Neighbouring phases in a 400 V power stage need an insulating wall between them, flame-retardant and good for warm air at about 65 °C. Two per unit, 2,000 a year.

x=0 is the wall's mid-plane, y runs back from the unit's front face, and z=0 is the heat sink's top. The wall must pass between a current transformer ending at x=-5 and a live bar starting at x=5.

Live parts reach z=78 and end at y=328. A steel sheet lies above at z=95. Terminals slide in from the front as far as y=44. At the rear, stay ahead of y=348.

Fixings are M4 threads at x=-9: in the heat sink at y=195 and 328, and in a deck at y=91, whose top is at z=7. The heat sink begins at y=165. Sensor leads cross underneath at y=172, up to z=11.

Only 10 mm is free between the transformer and the bar, so the wall is a thin sheet: 1.5 mm flame-retardant polycarbonate. It is cut on a steel-rule die, which is cheap at this volume, and its feet are bent hot.

It runs from y=46 to 340, past the last live part, and up to z=88. That is 10 mm over the highest live part and 7 mm under the steel sheet.

The feet are 18 mm wide and turn to the transformer's side, away from the close live bar. The long one stands on the heat sink from y=182 to 340 with two screws. A short one, 18 mm long, stands on the deck, 7 mm higher, and steadies the front.

Between and before the feet the lower edge is raised to z=13, so the sensor leads pass under it. The screw holes are 4.5 mm.

The model, in OpenSCAD:

```openscad
// Phase barrier. Stands on the heat sink with a long foot, and on the deck with a short one.

$fn = 96;
eps = 0.01;

CLEAR_4 = 4.5;  // clearance hole for M4
T = 1.5;  // sheet
R = 1.5;  // inside bend radius
FLANGE = 18;
GRID_Z = 167.5;
SEAT_LOW = -6;
TONGUE_T = 3;
TONGUE_TOP = SEAT_LOW - TONGUE_T;
BAR_T = 5;
GRID_BAR_Z = GRID_Z + TONGUE_TOP - TONGUE_T - BAR_T;  // undersides
LINK_Z = GRID_BAR_Z - BAR_T;
MODULE_H = 52;
SINK_TOP = LINK_Z - MODULE_H;
GRID_POST_H = 50;
DECK_Z = GRID_BAR_Z - GRID_POST_H;
BARRIER_Y = [46, 340];
BARRIER_H = 88;
BARRIER_STEP = 13;
BARRIER_FOOT_Y = 182;
BARRIER_SCREW_X = -9;
BARRIER_SCREW_Y = [195, 328];
BARRIER_TOE_Y = 91;  // its front foot, on the deck

deck = DECK_Z - SINK_TOP;

function arc(c, r, from, to) =
    let (n = $fn / 4)
    [for (i = [0:n]) let (a = from + (to - from) * i / n) c + r * [cos(a), sin(a)]];

// Section of the folded sheet: a foot at height z, and the wall up from it.
module folded(z) {
    bend = [T / 2 - T - R, z + T + R];
    polygon(concat(
        [[T / 2 - FLANGE, z]],
        arc(bend, R + T, -90, 0),
        [[T / 2, BARRIER_H], [-T / 2, BARRIER_H]],
        arc(bend, R, 0, -90),
        [[T / 2 - FLANGE, z + T]]
    ));
}

// A folded length of sheet that runs back from y.
module footed_wall(y, z, long) {
    translate([0, y + long, 0])
        rotate([90, 0, 0])
            linear_extrude(long)
                folded(z);
}

// A hole down through the sheet whose underside is at z.
module pierce(y, z, d) {
    translate([BARRIER_SCREW_X, y, z - eps])
        cylinder(d = d, h = T + 2 * eps);
}

difference() {
    union() {
        footed_wall(BARRIER_FOOT_Y, 0, BARRIER_Y[1] - BARRIER_FOOT_Y);
        footed_wall(BARRIER_TOE_Y - FLANGE / 2, deck, FLANGE);
        translate([-T / 2, BARRIER_Y[0], BARRIER_STEP])
            cube([T, BARRIER_FOOT_Y - BARRIER_Y[0] + eps, BARRIER_H - BARRIER_STEP]);
    }
    pierce(BARRIER_TOE_Y, deck, CLEAR_4);
    for (y = BARRIER_SCREW_Y)
        pierce(y, 0, CLEAR_4);
}
```
